This cap closes the rear end of a servo motor over its encoder and carries the encoder's connector. Motors are dropped on benches and sprayed with coolant, so it must take knocks and keep IP65. All lengths are from its front sealing face; angles are seen from the rear, 90° on top.

- Carrier in front: face 89 mm across with a 0.5 mm gasket, a 68 mm recess reaching 5 mm forward of that face, and M4 threads on a 78.5 circle at 45, 165 and 285°.
- Encoder: 58 mm across, ending at 25; its plug ends at 27, with a loop of cable behind.
- Connector: M23, facing outward at 112°, flange 25 mm square on a 0.5 mm gasket, four M2.5 screws on a 19.8 square, tail 18.6 mm across and 6 deep.
- The cap need not centre anything.
- At most 100 mm long. Yearly need: 3,000.

The connector's place sets the length. Its flange pad lies 30.5 mm from the axis, and with the gasket the tail reaches in to 25 mm. The encoder fills 29 mm, so the connector sits behind it, at 41.5, and the cap ends at 55.

Pressure die cast A380 gives a 3 mm wall with ribs in one shot. Twelve ribs, 4 mm wide, brace the wall against knocks and leave the three screws free. A hollow saddle under the connector replaces ribs on that side.

The wall behind the pad is 6.3 to 7 mm thick. The M2.5 holes are 5.3 mm deep with their points, so they stay blind and coolant cannot follow the threads. A ramp inside carries the wall round the pad's step.

Nothing is centred here, so the front spigot is turned to 67.9 mm, a loose fit in the 68 mm recess.

CAD program (CadQuery, mm):

```python
"""Encoder cap."""

import math
import cadquery as cq

PITCH = {2.5: 0.45, 3: 0.5, 4: 0.7, 6: 1.0, 8: 1.25, 10: 1.0}  # coarse, but for M10 x 1
CLEAR = {2.5: 2.9, 3: 3.4, 4: 4.5, 6: 6.6}
DRILL_POINT = 118
DIE_STOCK = 0.6
DRAFT = 1.5
LEAD = 0.5  # lead-in chamfers
SPIGOT_PLAY = 0.1
GASKET = 0.5
FLANGE_T = 17
FLANGE_DRAFT = 1
HOUSING_L = 177
REAR_AT = FLANGE_T + HOUSING_L
DRUM_L = 47
PAD_W = 28
COVER_AT = REAR_AT + DRUM_L
COVER_L = 32.5
ADAPTER_AT = COVER_AT + COVER_L + GASKET
WAIST_D = 89
ADAPTER_L = 46.5
POCKET_ANGLE = 45
WALL = 3.5
CAP_AT = ADAPTER_AT + ADAPTER_L + GASKET
CAP_T, CAP_L, CAP_CORE_D, CAP_END_D, CAP_CONE_D, CAP_WALL = 5, 55, 69.6, 64, 87, 3
CAP_SPIGOT_D, CAP_SPIGOT_L, CAP_BORE, CAP_PCD = 68, 4.7, 62.8, 78.5
RIB_W, RIB_FIRST, RIB_PITCH, RIBS, SADDLE_HALF, SADDLE_FLAT = 4, 24, 15, 6, 54, 35
SIGNAL_ANGLE, SIGNAL_AT, SIGNAL_PAD, SIGNAL_WALL = 112, 362.5, 30.5, 7
PAD_SHIFT, PAD_RAMP = 2, 2.5  # the pad is faced from just before the flange, and a ramp inside carries the wall round its step
M23_SPAN = 19.8
M23_HOLE = 19
M23_DEPTH, M23_SCREW_DEPTH = 13, 3.8  # the screw holes are blind


def polar(r, angle, z=0):
    return (r * math.cos(math.radians(angle)), r * math.sin(math.radians(angle)), z)


def turned(*corners):
    """A round piece, from half its section through corners (radius, z)."""
    return cq.Workplane("XZ").polyline(corners).close().revolve(360, (0, 0, 0), (0, 1, 0))


def ring(r):
    """Picks the circular edges of radius r."""
    return lambda e: e.geomType() == "CIRCLE" and abs(e.radius() - r) < 1e-3


def at_signal(body):
    """Turns a body from the x axis to the receptacle."""
    return body.rotate((0, 0, 0), (0, 0, 1), SIGNAL_ANGLE)


def flat(*corners):
    """A prism across the receptacle's direction, through corners (distance from the axis, z)."""
    return at_signal(cq.Workplane("XZ").polyline(corners).close().extrude(WAIST_D / 2, both=True))


def wedge(half, z, height, taper):
    """The saddle's sector, half the angle to each side of its middle."""
    middle = POCKET_ANGLE + 60
    corners = [(0, 0)] + [polar(WAIST_D, middle + a)[:2] for a in (-half, 0, half)]
    return cq.Workplane("XY").workplane(offset=z).polyline(corners).close().extrude(height, taper=taper)


def point_of(d):
    return d / 2 / math.tan(math.radians(DRILL_POINT / 2))


def core_of(d):
    return round(d - PITCH[d] + 0.001, 2 if d < 3 else 1)


def drill_depth(d, depth):
    return depth + 2 * PITCH[d]


def tapped(d, depth):
    """A blind tapped hole down from z = 0, with the drill's point."""
    core, drill = core_of(d), drill_depth(d, depth)
    return turned((0, 0), (d / 2, 0), (d / 2, -depth), (core / 2, -depth), (core / 2, -drill), (0, -drill - point_of(core)))


def cap_casting():
    waist, core, end, spigot, bore = WAIST_D / 2, CAP_CORE_D / 2, CAP_END_D / 2, CAP_SPIGOT_D / 2 + DIE_STOCK, CAP_BORE / 2
    ceiling, pad_from, middle = CAP_L - CAP_WALL, SIGNAL_AT - CAP_AT - PAD_W / 2, POCKET_ANGLE + 60

    # thin ribs, and a saddle round the receptacle, all under one cone
    rib_l = waist - end + 9
    rib_r = end - 6 + rib_l / 2
    ribs = (
        cq.Workplane("XY")
        .workplane(offset=CAP_T - 1)
        .polarArray(rib_r, middle + 180 + RIB_FIRST, RIB_PITCH, RIBS, fill=False)
        .rect(rib_l, RIB_W)
        .polarArray(rib_r, middle + 180 - RIB_FIRST, -RIB_PITCH, RIBS, fill=False)
        .rect(rib_l, RIB_W)
        .extrude(ceiling - CAP_T + 1, taper=FLANGE_DRAFT)
        .union(wedge(SADDLE_HALF, CAP_T - 1, ceiling - CAP_T + 1, FLANGE_DRAFT))
        .intersect(turned((0, CAP_T - 1), (CAP_CONE_D / 2 + 0.25, CAP_T - 1), (end - 0.1, ceiling), (0, ceiling)))
    )

    body = turned(
        (0, -CAP_SPIGOT_L),
        (spigot - 0.15, -CAP_SPIGOT_L),
        (spigot, -DIE_STOCK),
        (waist, -DIE_STOCK),
        (waist - 0.3, CAP_T),
        (core, CAP_T),
        (end - 0.2, CAP_L),
        (0, CAP_L),
    )
    body = body.edges(">Z").fillet(2)
    body = body.edges().filter(ring(core)).fillet(0.8)
    body = body.edges().filter(ring(waist - 0.3)).fillet(0.6)

    # pad of the receptacle
    pad_l = end / 2 + 2
    pad = at_signal(
        cq.Workplane("XY")
        .placeSketch(cq.Sketch().rect(pad_l, PAD_W + 1.5).vertices().fillet(2))
        .extrude(CAP_L - pad_from + 1, taper=DRAFT)
        .translate((end / 2 + pad_l / 2, 0, pad_from - 1))
    )
    face = flat(
        (SADDLE_FLAT, CAP_T),
        (waist + 1, CAP_T),
        (waist + 1, CAP_L + 1),
        (SIGNAL_PAD + 0.4, CAP_L + 1),
        (SIGNAL_PAD + 1, pad_from),
        (SADDLE_FLAT - 1, pad_from - 1),
    )

    # the room for the encoder, with a flat behind the pad
    ramp = (SIGNAL_PAD - PAD_RAMP, pad_from - 1), (SIGNAL_PAD + PAD_RAMP, pad_from - 1 - 2 * PAD_RAMP)
    room = (
        turned((0, -CAP_SPIGOT_L), (bore, -CAP_SPIGOT_L), (end - CAP_WALL + 0.2, ceiling), (0, ceiling))
        .edges(">Z")
        .fillet(1.5)
        .cut(flat((SIGNAL_PAD - SIGNAL_WALL + 0.7, pad_from - 1), *ramp, (waist, CAP_L), (SIGNAL_PAD - SIGNAL_WALL, CAP_L)))
    )

    # the saddle is hollow, and the spigot stops short of it
    hollow = (
        turned(
            (0, -CAP_SPIGOT_L),
            (CAP_CONE_D / 2 - WALL + 0.3, -CAP_SPIGOT_L),
            (CAP_CONE_D / 2 - WALL, CAP_T),
            (end - CAP_WALL - 1, ceiling - 3),
            (0, ceiling - 3),
        )
        .intersect(wedge(SADDLE_HALF - 4, -CAP_SPIGOT_L, CAP_L, DRAFT))
        .cut(
            flat(
                (SADDLE_FLAT - WALL, -DIE_STOCK),
                (waist, -DIE_STOCK),
                (waist, CAP_L),
                (SIGNAL_PAD - SIGNAL_WALL - 1, CAP_L),
                (SIGNAL_PAD - SIGNAL_WALL, pad_from - 2),
                (SADDLE_FLAT - WALL - 1, pad_from - 4),
            )
        )
    )
    return body.union(ribs).union(pad).cut(face).cut(room).cut(hollow)


spigot = (CAP_SPIGOT_D - SPIGOT_PLAY) / 2
spigot_cut = turned(
    (spigot - LEAD, -CAP_SPIGOT_L),
    (spigot, LEAD - CAP_SPIGOT_L),
    (spigot, 0),
    (WAIST_D, 0),
    (WAIST_D, -CAP_SPIGOT_L),
)
screw_holes = cq.Workplane("XY").polarArray(CAP_PCD / 2, POCKET_ANGLE, 360, 3).circle(CLEAR[4] / 2).extrude(CAP_T)
pad_facing = at_signal(
    cq.Workplane("XY")
    .box(3, 2 * PAD_W, PAD_W + 2)
    .translate((SIGNAL_PAD + 1.5, 0, SIGNAL_AT - CAP_AT + PAD_SHIFT))
)

# the receptacle's seat, its normal pointing outward
seat = cq.Plane(
    origin=polar(SIGNAL_PAD, SIGNAL_ANGLE, SIGNAL_AT - CAP_AT),
    xDir=(0, 0, -1),
    normal=polar(1, SIGNAL_ANGLE),
)
m23_hole = cq.Workplane(seat).circle(M23_HOLE / 2).extrude(-M23_DEPTH)
m23_screw = tapped(2.5, M23_SCREW_DEPTH).val()
m23_screws = cq.Workplane(seat).rarray(M23_SPAN, M23_SPAN, 2, 2).eachpoint(lambda loc: m23_screw.moved(loc), True)

result = (
    cap_casting()
    .cut(spigot_cut)
    .cut(screw_holes)
    .cut(pad_facing)
    .cut(m23_hole)
    .cut(m23_screws)
)
```
